- Seal the flat side plate of an outdoor drive housing against rain. The plate is taken off for service.
- Datum: the plate's square front edge and its middle line. It is 318 mm long and 132 mm high, with both rear corners rounded to 46 mm.
- Gap to be sealed: 2 mm, fixed by round spacers of 10 mm at the nine plate screws. These lie at 10 mm from the front (middle line and 56 mm above and below), at 151 mm (56 above and below), at 294 mm (51) and at 305 mm (36).
- What it seals on: solid blocks at 0 to 20, 146 to 156 and 288 to 312 mm, and between them the 1.5 mm edges of covers that follow the outline.
- Moving parts behind the plate need the space between the blocks.
- The spacers mustn't fall out while the plate is being fitted.
- 200 a year.

The seal has to close on a cover edge only 1.5 mm thick with light screws, so it must be soft. Closed-cell foam takes up no water. At 3 mm, squeezed to 2 mm by the spacers, it gives up a third of its thickness all round.

It is laser-cut from self-adhesive sheet. At 200 a year that needs no cutting die, and the adhesive keeps the gasket on the plate during service.

The outline is the plate's own. Two windows, 116 mm high, free the space for moving parts and leave a rim of 8 mm. The thin cover edge then meets foam even if the plate sits a little off.

A bar 20 mm wide stays between the windows, over the middle block and its screws. It leaves about 5 mm of foam beside each spacer there. That foam holds the spacer but seals nothing, as the block is only as wide as the spacer: rain that creeps under the heads of the two middle screws would get in. At the two screws at 294 mm only 1 mm of foam lies on the block toward the window. So these four screws get a ring of neutral-cure silicone sealant under the head, which stops the rain at the plate's outer face. It is kept off the threads, and is wiped off and renewed each time the plate is fitted.

The nine holes are 9.8 mm, 0.2 mm under the spacers, so the foam grips them until the screws are in.

CAD program (FreeCAD, mm):

```python
"""Side gasket. Closed-cell foam on a side plate; it seals on the blocks and on the covers' edges, and holds the spacers that set its squeeze.

The plate's front edge is x = 0, and its middle line is y = -25.
"""

import FreeCAD as App
import Part
from FreeCAD import Vector

SLIP = 0.2
CLAW_RISE = 25
HOUSING_L = 318
HOUSING_H = 132
HOUSING_R = 46
MID = -CLAW_RISE
NOSE_RAIL = (20, 14)
GASKET_T = 3
GASKET_RIM = 8
SPACER_D = 10
BULKHEAD_X = 146
BULKHEAD_T = 10
REAR_X = 288
NOSE_SCREW_X = 10
SIDE_SCREW_Z = 56
NOSE_SCREWS = [(NOSE_SCREW_X, MID + k * SIDE_SCREW_Z) for k in (1, 0, -1)]
BULKHEAD_SCREWS = [(BULKHEAD_X + BULKHEAD_T / 2, MID + k * SIDE_SCREW_Z) for k in (1, -1)]
REAR_SCREWS = [(x, MID + k * z) for x, z in ((294, 51), (305, 36)) for k in (1, -1)]
SIDE_SCREWS = NOSE_SCREWS + BULKHEAD_SCREWS + REAR_SCREWS


def upright_edges(box):
    return [e for e in box.Edges if e.BoundBox.ZLength > GASKET_T / 2]


def rounded(start, end, height, radius):
    """A slab from x = start to x = end about the middle line, with its upright edges rounded."""
    box = Part.makeBox(end - start, height, GASKET_T, Vector(start, MID - height / 2, 0))
    return box.makeFillet(radius, upright_edges(box))


def housing_outline():
    """The side plate's outline, with its two rear corners rounded."""
    box = Part.makeBox(HOUSING_L, HOUSING_H, GASKET_T, Vector(0, MID - HOUSING_H / 2, 0))
    return box.makeFillet(HOUSING_R, [e for e in upright_edges(box) if e.CenterOfMass.x > HOUSING_L / 2])


post = BULKHEAD_SCREWS[0][0]
gasket = housing_outline()
for start, end in ((NOSE_RAIL[0], post - SPACER_D), (post + SPACER_D, REAR_X - SPACER_D / 2)):
    gasket = gasket.cut(rounded(start, end, HOUSING_H - 2 * GASKET_RIM, GASKET_RIM))
# the foam can't seal round the spacers at x = 151 and 294, so those four screws get sealant under their heads
for x, y in SIDE_SCREWS:
    gasket = gasket.cut(Part.makeCylinder((SPACER_D - SLIP) / 2, GASKET_T, Vector(x, y, 0)))

result = gasket
Part.show(result)
```
